- Links a micro servo's horn to the cradle that carries a robot's eyeball, so that the eye looks up and down by 25° each way.
- Datum: the horn's outer face on the tilt axis; y to the rear, z up.
- Horn: disc 14 mm across, two M2 threads 10 mm apart, vertical when the eye is level. Its centre screw has a head 4 mm across and 1.6 mm high.
- Cradle: a flange on the lever's outer side with M2 screws at y = 24 and 31, z = -15.5.
- Eyeball: 52 mm across, centre 30 mm outward on the axis.
- The eyelid's flank turns 0.5 mm inward of the horn's face. Its screws and rod end sweep above the axis, no nearer to it than 13.7 mm.
- Servo stall: 0.18 N m. 20 a year.

The ball leaves only 4 mm beside the horn, so a flat lever fits best. It is 2 mm aluminium, laser cut, and leaves 2 mm to the ball for screw heads.

The load is small. A push on the pupil, 23 mm ahead of the axis, stalls the servo at 7.8 N. The cradle hangs by its two screws alone, 7 mm apart, and the push lies 54 mm ahead of the rear one, so the front one bears 7.8 x 54 / 7 = 60 N. On a 2 mm screw in 2 mm sheet that is 15 N/mm², which aluminium bears easily. Thickness follows from the thread instead. An M2 thread has five turns in 2 mm, so the cradle's screws need no nuts.

The round end has a radius of 10.5 mm. It covers the horn and passes inside the eyelid's screws and rod end. A 4.4 mm hole in its middle takes the head of the horn's centre screw, and two 2.4 mm holes take the horn's own screws. From there the lever tapers back and down to an 8 mm wide end with the two threads. Being flat, it suits either eye.

CAD program (CadQuery, mm):

```python
"""Eye lever. The origin is the brief's datum; x runs to the rear (the brief's y), y up (its z) and z outward from the horn."""

import math
import cadquery as cq

THICK = 2
M2 = 2  # tapped holes
CLEAR = {M2: 2.4}
CRADLE_SCREWS = [(24, -15.5), (31, -15.5)]
LEVER_R = 10.5
MICRO = {"screw": M2, "circle": 10}


def polar(r, angle, centre=(0, 0)):
    return centre[0] + r * math.cos(math.radians(angle)), centre[1] + r * math.sin(math.radians(angle))


def lever(bosses, thick):
    """A lever round two bosses (x, y, radius)."""
    (ax, ay, ar), (bx, by, br) = bosses
    along, spread = math.degrees(math.atan2(by - ay, bx - ax)), math.degrees(math.acos((ar - br) / math.hypot(bx - ax, by - ay)))
    return (
        cq.Workplane("XY")
        .moveTo(*polar(ar, along + spread, (ax, ay)))
        .threePointArc(polar(ar, along + 180, (ax, ay)), polar(ar, along - spread, (ax, ay)))
        .lineTo(*polar(br, along - spread, (bx, by)))
        .threePointArc(polar(br, along, (bx, by)), polar(br, along + spread, (bx, by)))
        .close()
        .extrude(thick)
    )


def horn_holes(servo):
    return [polar(servo["circle"] / 2, a) for a in (90, 270)]


(near, z), (far, _) = CRADLE_SCREWS
pad = cq.Workplane("XY").center((near + far) / 2, z).slot2D(far - near + 8, 8).extrude(THICK)
arm = lever([(0, 0, LEVER_R), (near, z, 4.5)], THICK).union(pad)

# Holes for a disc horn: its screws, and room for the head of its centre screw.
arm = (
    arm.faces(">Z").workplane(origin=(0, 0, 0))
    .pushPoints(horn_holes(MICRO)).hole(CLEAR[MICRO["screw"]])
    .faces(">Z").workplane(origin=(0, 0, 0))
    .hole(2 * (MICRO["screw"] + 0.2))
    .faces(">Z").workplane(origin=(0, 0, 0))
    .pushPoints(CRADLE_SCREWS).hole(M2)
)

result = arm
```
